- Function: leads a servo motor's power cable out of its housing, sealed to IP54, without letting a pull reach the wires.
- Position: y from the housing's flat, z rearward from the motor's mounting face, x across from the axis.
- Housing: slot for four 1.6 mm cores at x = 0, z = 72.8; its rubber lip covers 11.8 × 6.4 and stands 0.9 high.
- Four M2.5 × 10 cap screws, x = ±8, z = 58 and 69; threads just under the flat, at most 3.1 mm deep.
- Gasket: 1.5 mm sponge, squeezed to 1.
- Cable: 7.5 mm, axis at y = 6.8, leaving toward −z. A rubber bush, 0.7 mm thick when fitted, surrounds it; behind the bush sits a crimped clamp, 3.2 long, with an ear reaching 6.75 from the cable's axis.
- Height available: 20 mm.
- 20,000 a year.

The cores rise out of the slot and must turn into a cable that runs forward over the motor. The box therefore spans z = 48 to 78 and is 24 mm wide, with its top at y = 13. Glass-filled nylon is tough enough for a part that gets knocked, and 1.6 mm walls suffice.

The cable's hole is 8.9 mm, which squeezes the bush to its 0.7 mm. A collar stands 2 mm out of the end wall to lengthen the hole. The clamp's ear is larger than the hole, so a pull bears on the wall.

Screw heads sit at y = 7.3 in pockets, which leaves 2.7 mm of screw in the housing, within the 3.1 allowed. The posts leave 8.6 mm between them at their widest, so the cable passes. Feet 1 mm long go through the gasket and stop the screws from crushing it. The roof slopes to both sides. One slide forms collar and hole.

The part in CadQuery (millimetres):

```python
"""Power box. x and z are as in the brief; y counts from the motor's axis, 39.5 below the housing's flat."""

import math
import cadquery as cq

BODY = 79
MOTOR_END = 147
CORE_DRAFT = 3
GASKET_GAP = 1
BOX_STOP_D = 4.4
MOULD_DRAFT = 1
BOX_WALL = 1.6
BOX_Y = BODY / 2 + GASKET_GAP
POWER_BOX_W, POWER_BOX_Z, POWER_EAVES, POWER_RIDGE, POWER_CROWN = 24, (48, 78), 49.5, 52.5, 4
POWER_SCREWS = [(x, z) for x in (-8, 8) for z in (58, 69)]
POWER_SEAT, POWER_LEAD_Y, POWER_LEAD_D, POWER_COLLAR_D, POWER_COLLAR_FOOT = 46.8, 46.3, 7.5, 11.2, 14
BUSH_T = 0.7
UP, BACK, FRONT = (0, 1, 0), (0, 0, 1), (0, 0, -1)


def posts(places, d, length, way, draft):
    """Round posts or holes, d across at their start."""
    end_r = d / 2 - length * math.tan(math.radians(draft))
    return cq.Workplane("XY").newObject(
        [cq.Solid.makeCone(d / 2, end_r, length, cq.Vector(*p), cq.Vector(*way)) for p in places]
    )


def at_y(points, y):
    return [(x, y, z) for x, z in points]


def roof(inset):
    """The power box's gable, across its length."""
    slope = (POWER_RIDGE - POWER_EAVES) / (POWER_BOX_W / 2 - POWER_CROWN)
    low = POWER_RIDGE - inset - slope * (POWER_BOX_W - POWER_CROWN)
    points = [
        (-POWER_BOX_W, 0),
        (POWER_BOX_W, 0),
        (POWER_BOX_W, low),
        (POWER_CROWN, POWER_RIDGE - inset),
        (-POWER_CROWN, POWER_RIDGE - inset),
        (-POWER_BOX_W, low),
    ]
    return cq.Workplane("XY").polyline(points).close().extrude(MOTOR_END)


def power_box_body(inset):
    length = POWER_BOX_Z[1] - POWER_BOX_Z[0] - 2 * inset
    outline = cq.Sketch().rect(length, POWER_BOX_W - 2 * inset).vertices().fillet(2.4 - inset)
    return (
        cq.Workplane("ZX", origin=(0, BOX_Y, sum(POWER_BOX_Z) / 2))
        .placeSketch(outline)
        .extrude(POWER_RIDGE - BOX_Y, taper=MOULD_DRAFT)
        .intersect(roof(inset))
    )


front = POWER_BOX_Z[0]

# round the lead
arch = (
    cq.Workplane(cq.Plane((0, POWER_LEAD_Y, front + 1), (-1, 0, 0), FRONT))
    .placeSketch(cq.Sketch().trapezoid(POWER_COLLAR_FOOT, POWER_COLLAR_D, 82).vertices(">Y").fillet(4.5))
    .extrude(3, taper=MOULD_DRAFT)
)

result = (
    power_box_body(0)
    .cut(power_box_body(BOX_WALL))
    .union(posts(at_y(POWER_SCREWS, POWER_RIDGE), 7.4, POWER_RIDGE - POWER_SEAT + BOX_WALL, (0, -1, 0), MOULD_DRAFT))
    .union(posts(at_y(POWER_SCREWS, POWER_SEAT - BOX_WALL), 6.4, POWER_SEAT - BOX_WALL - BOX_Y, (0, -1, 0), MOULD_DRAFT))
    .intersect(roof(0))
    .union(arch)
    .cut(posts([(0, POWER_LEAD_Y, front - 2)], POWER_LEAD_D + 2 * BUSH_T, 4.2, BACK, 0.5))
    .cut(posts(at_y(POWER_SCREWS, POWER_RIDGE), 5.1, POWER_RIDGE - POWER_SEAT, (0, -1, 0), MOULD_DRAFT))
    .union(posts(at_y(POWER_SCREWS, BOX_Y), BOX_STOP_D, GASKET_GAP, (0, -1, 0), CORE_DRAFT))
    .cut(posts(at_y(POWER_SCREWS, BODY / 2), 2.9, POWER_SEAT - BODY / 2, UP, 0.5))
)
```
